This is the washable pad that wipes the floor under a robot vacuum; one goes with each of 1,000,000 robots a year. It hangs under a carrier shaped as a circle of 173.5 mm radius, cut off at y −45 from the robot's centre, with a finger notch 38 mm wide and 7.5 mm deep at the rear. In the carrier, a strip of 170 × 40 mm centred at y −81 shakes sideways by ±1.5 mm, 3,000 times a minute, and must carry the cloth with it. Hook tapes of 50 × 12 mm, their length along y at x ±122 and along x elsewhere, sit at (±84, −53), (±122, −88) and (±40, −148) on the carrier and at (±45, −81) on the strip, water drips on at x ±42 and ±126, y −50.3, and the carrier's underside is 3 mm above the floor.

The cloth has to stay still at its edges and scrub in its middle. A separate cloth for the strip would leave an edge to catch grit and would be one more thing to wash. I use one piece under both, and let the pile of a 3 mm cloth give by 1.5 mm each way where strip and carrier meet. Loop tapes are sewn on at the eight hook tapes, so it peels off for washing.

The outline follows the carrier 0.5 mm inside its edge, notch included, so the cloth doesn't rub on walls or hang out at the sides. The fabric spreads the water from the four drip points across the width. A steel-rule die cuts the outline in one stroke. How long the pile lasts along the moving border is to be tested.

The part in CadQuery (millimetres):

```python
"""Mop cloth. One washable pad under carrier and strip; its pile gives as the strip shakes."""

import cadquery as cq

R = 175
FINGER_NOTCH = 19
CLOTH = 3
CARRIER_R = 173.5
MOP_FRONT = -44

inset = 0.5
front = MOP_FRONT - 1 - inset


# The part of the round body between two cross lines.
band = (
    cq.Workplane("XY")
    .box(400, 200 + front, CLOTH, centered=(True, False, False))
    .translate((0, -200, 0))
)

notch = (
    cq.Workplane("XY", origin=(0, -R, 0))
    .box(2 * (FINGER_NOTCH + inset), 18 + 2 * inset, CLOTH, centered=(True, True, False))
    .edges("|Z")
    .fillet(5 + inset)
)

cloth = (
    cq.Workplane("XY")
    .circle(CARRIER_R - inset)
    .extrude(CLOTH)
    .intersect(band)
    .cut(notch)
)

result = cloth
```
